The mains cord of a handheld 220 V laboratory mixer gets pulled and twisted. This part holds its jacket inside the housing, so that no strain reaches the soldered cores.

- The cord is round, with a 5.6 mm jacket.
- Under it the housing has a rib with a half-round saddle 4.8 mm across, centred level with the rib's top.
- A 6 mm post stands 6.5 mm to each side of the cord's centre line and ends at that same level. Each has a 2.5 mm pilot hole, 16.5 mm deep.
- Room, from the line through the posts: 4 mm toward the cord's entry, 5 mm the other way, 22 mm across in all, and 10 mm above the posts with any screw heads.
- The cord must pass the pull and twist tests of IEC 61010-1.
- The part lies beside live cores, so it must insulate and resist flame.
- 5,000 are needed a year.

The grip should not depend on how hard the screws are driven. The clamp's flat face therefore lands on the two posts, and a half-round groove 4.8 mm across completes the saddle. The 5.6 mm jacket is squeezed by 0.8 mm and no further. Whether that holds in the pull and twist tests is to be tested.

The clamp is 5.5 mm high, which leaves 3.1 mm over the groove. A 13 mm screw then reaches 7.5 mm into its post. The two 3.4 mm holes clear 2.9 mm thread-forming screws and stand 2.4 mm from the groove's edge. The ends are rounded about the holes, and at 6.6 mm wide the part stays within the 4 mm allowed toward the cord's entry.

It is injection moulded in flame-retardant glass-filled nylon, which insulates and is stiff enough to bridge the posts. The groove opens on the flat face and the sides taper by 1°, so the mould needs no slides.

The part in FreeCAD (millimetres):

```python
"""Cord clamp."""

import math

import FreeCAD as App
import Part
from FreeCAD import Vector

CLEAR_D = 3.4
CORD_D = 5.6
CLAMP_Y = 6.5
CLAMP_T = 5.5
CLAMP_BITE = 0.8


def rod(d, x0, x1):
    cylinder = Part.makeCylinder(d / 2, x1 - x0, Vector(0, 0, x0))
    return cylinder.rotated(Vector(0, 0, 0), Vector(0, 1, 0), 90)


def slot(r, z):
    a = Vector(r, CLAMP_Y, z)
    b = Vector(-r, CLAMP_Y, z)
    c = Vector(-r, -CLAMP_Y, z)
    d = Vector(r, -CLAMP_Y, z)
    return Part.Wire([
        Part.Arc(a, Vector(0, CLAMP_Y + r, z), b).toShape(),
        Part.LineSegment(b, c).toShape(),
        Part.Arc(c, Vector(0, -CLAMP_Y - r, z), d).toShape(),
        Part.LineSegment(d, a).toShape(),
    ])


top_r = 6.6 / 2 - CLAMP_T * math.tan(math.radians(1))
clamp = Part.makeLoft([slot(6.6 / 2, 0), slot(top_r, CLAMP_T)], True, True)
for y in (CLAMP_Y, -CLAMP_Y):
    clamp = clamp.cut(Part.makeCylinder(CLEAR_D / 2, CLAMP_T, Vector(0, y, 0)))
clamp = clamp.cut(rod(CORD_D - CLAMP_BITE, -5, 5))

result = clamp
Part.show(result)
```
